Between a robot's gearbox and its servo motor sits this end piece, which centres the motor and carries its front bearing. From the gearbox's seat (0, motor side positive) the interfaces are:
- a 110 H6 bore down to -7, with an O-ring groove in its first 1.5 mm, and four M8 threads on 145 mm at 45 degrees;
- gears up to -11, shaft ends up to -8.5 within 42 mm of the axis, and the motor's pinion reaching -18;
- a 25 x 52 x 15 bearing from 9 to 24, held both ways, and a 25 x 40 x 7 oil seal ahead of it;
- the motor frame's face at 17, with a 110 H7 bore and M5 threads at (±56, ±32);
- live windings from 23, between 70 and 100 mm across, which need 3 mm of air.

The centring must take hold before the teeth meet. Peak torque is 16 N m. Quantity: 800 a year.

The pinion reaches 7 mm past the gears' near faces, and the O-ring groove takes another 1.5 mm, so a spigot must be longer than 8.5 mm to guide first. I make it 9.5 mm. A 98 mm recess in its end, 3 mm deep, clears the shaft ends by 2 mm.

A second 110 mm spigot, 3 mm long, centres the frame and stops 3 mm short of the windings. The bearing sits in a 63 mm hub between a shoulder and a circlip groove, and the seal is pressed in from the gear side. The hub and the ring-shaped pocket around it have 2 degrees of draft.

A356 in a gravity die gives this hub and pocket nearly to shape, and the lathe finishes spigots and seats from both sides. The M5 heads are sunk below the mounting face. Notches 4 mm deep at that face let a lever ease the motor out of its tight bore.

The part in CadQuery (millimetres):

```python
"""Motor front shield. z points toward the motor, and the brief's 0, the gearbox's seat, lies at z = 124."""

import math
import cadquery as cq

DRAFT = 2
MOTOR_SEAT, MOTOR_SPIGOT, MOTOR_PCD, MOTOR_W, MOTOR_CORNER_D = 124, 110, 145, 128, 166  # servo flange 130: spigot 110, four M8 on 145
FRAME_FROM = 141
DIE_DRAFT = 1.5
FRAME_SCREWS = [(x * 56, y * 32) for x, y in ((1, 1), (-1, 1), (-1, -1), (1, -1))]
FRONT_HEAD_Z = 135
FRONT_HEAD_D = 10
PRY_DEPTH = 4
SPIGOT_FROM = 114.5
SPIGOT_BORE = 98
SHIELD_FROM = 117.5
REGISTER = 3
SEAL_D = 40
SEAL_TO = 125
SEAL_STOP = 2
SHIELD_BORE = 36
FRONT_BEARING, FRONT_BEARING_Z, FRONT_HUB_D, FRONT_HUB_TO, FRONT_POCKET_D, FRONT_WEB_TO = (25, 52, 15), 133, 63, 154, 100, 130  # 6205
BORE_CLIP, BORE_GROOVE_W = (55, 2, 4.7, 6.7), 2.15  # DIN 472 for 52
LEAD = 0.5
CLEAR = {4: 4.5, 5: 5.5, 8: 9, 14: 15}


def solid_of(profile):
    """A profile of (radius, height), closed along the z axis and revolved about it."""
    points = [(0, profile[0][1]), *profile, (0, profile[-1][1])]
    return cq.Workplane("XZ").polyline(points).close().revolve(360, (0, 0, 0), (0, 1, 0))


def stub(d, base, top):
    """A drafted round that rises from the height base and is d across at the height top."""
    foot = d / 2 + abs(top - base) * math.tan(math.radians(DRAFT))
    return solid_of([(foot, base), (d / 2, top)])


def front_shield_body():
    """The body before its bores and holes, to finished size."""
    spigot = MOTOR_SPIGOT / 2
    square = (
        cq.Sketch()
        .rect(MOTOR_W, MOTOR_W)
        .circle(MOTOR_CORNER_D / 2, mode="i")
        .vertices()
        .fillet(4)
    )
    hub, pocket, mouth = FRONT_HUB_D / 2, FRONT_POCKET_D / 2, FRONT_HUB_TO + 3
    lean = (mouth - FRONT_WEB_TO) * math.tan(math.radians(DRAFT))
    trough = (
        cq.Sketch()
        .polygon([(hub, mouth), (hub + lean, FRONT_WEB_TO), (pocket - lean, FRONT_WEB_TO), (pocket, mouth), (hub, mouth)])
        .vertices("<Y")
        .fillet(4)
    )
    return (
        cq.Workplane("XY", origin=(0, 0, FRAME_FROM))
        .placeSketch(square)
        .extrude(MOTOR_SEAT - FRAME_FROM, taper=DIE_DRAFT)
        .union(solid_of([(spigot - LEAD, SPIGOT_FROM), (spigot, SPIGOT_FROM + LEAD), (spigot, FRAME_FROM + REGISTER - LEAD), (spigot - LEAD, FRAME_FROM + REGISTER)]))
        .union(stub(FRONT_HUB_D + 2, FRAME_FROM, FRONT_HUB_TO))
        .cut(cq.Workplane("XZ").placeSketch(trough).revolve(360, (0, 0, 0), (0, 1, 0)))
    )


FRONT_SEAT_R, BORE_CLIP_Z = FRONT_BEARING[1] / 2, FRONT_BEARING_Z + FRONT_BEARING[2]
SEAL_SEAT = [(SPIGOT_BORE / 2 + 1, SPIGOT_FROM), (SPIGOT_BORE / 2, SHIELD_FROM), (SEAL_D / 2 + LEAD, SHIELD_FROM), (SEAL_D / 2, SHIELD_FROM + LEAD), (SEAL_D / 2, SEAL_TO)]
FRONT_SEAT = [(FRONT_SEAT_R + LEAD, FRONT_HUB_TO), (FRONT_SEAT_R, FRONT_HUB_TO - LEAD), (FRONT_SEAT_R, FRONT_BEARING_Z), (FRONT_SEAT_R - 4, FRONT_BEARING_Z), (FRONT_SEAT_R - 4, SEAL_TO + SEAL_STOP),
              (SHIELD_BORE / 2, SEAL_TO + SEAL_STOP), (SHIELD_BORE / 2, SEAL_TO)]

frame_face = cq.Workplane("XY", origin=(0, 0, FRAME_FROM))
motor_seat = cq.Workplane("XY", origin=(0, 0, MOTOR_SEAT))
facing_tool = cq.Workplane(cq.Plane((0, 0, MOTOR_SEAT), (1, 0, 0), (0, 0, -1)))  # its z points toward the gearbox

result = (
    front_shield_body()
    .cut(solid_of(SEAL_SEAT + FRONT_SEAT[::-1]))
    .cut(solid_of([(BORE_CLIP[0] / 2, BORE_CLIP_Z), (BORE_CLIP[0] / 2, BORE_CLIP_Z + BORE_GROOVE_W)]))
    .copyWorkplane(frame_face)
    .polarArray(MOTOR_PCD / 2, 45, 360, 4)
    .hole(CLEAR[8])
    .copyWorkplane(facing_tool)
    .pushPoints(FRAME_SCREWS)
    .cboreHole(CLEAR[5], FRONT_HEAD_D, FRONT_HEAD_Z - MOTOR_SEAT)
    .copyWorkplane(motor_seat)
    .pushPoints([(x + math.copysign(5, x), y) for x, y in FRAME_SCREWS])
    .rect(10, FRONT_HEAD_D)
    .cutBlind(PRY_DEPTH)  # notches to lever the motor out of its spigot
)
```
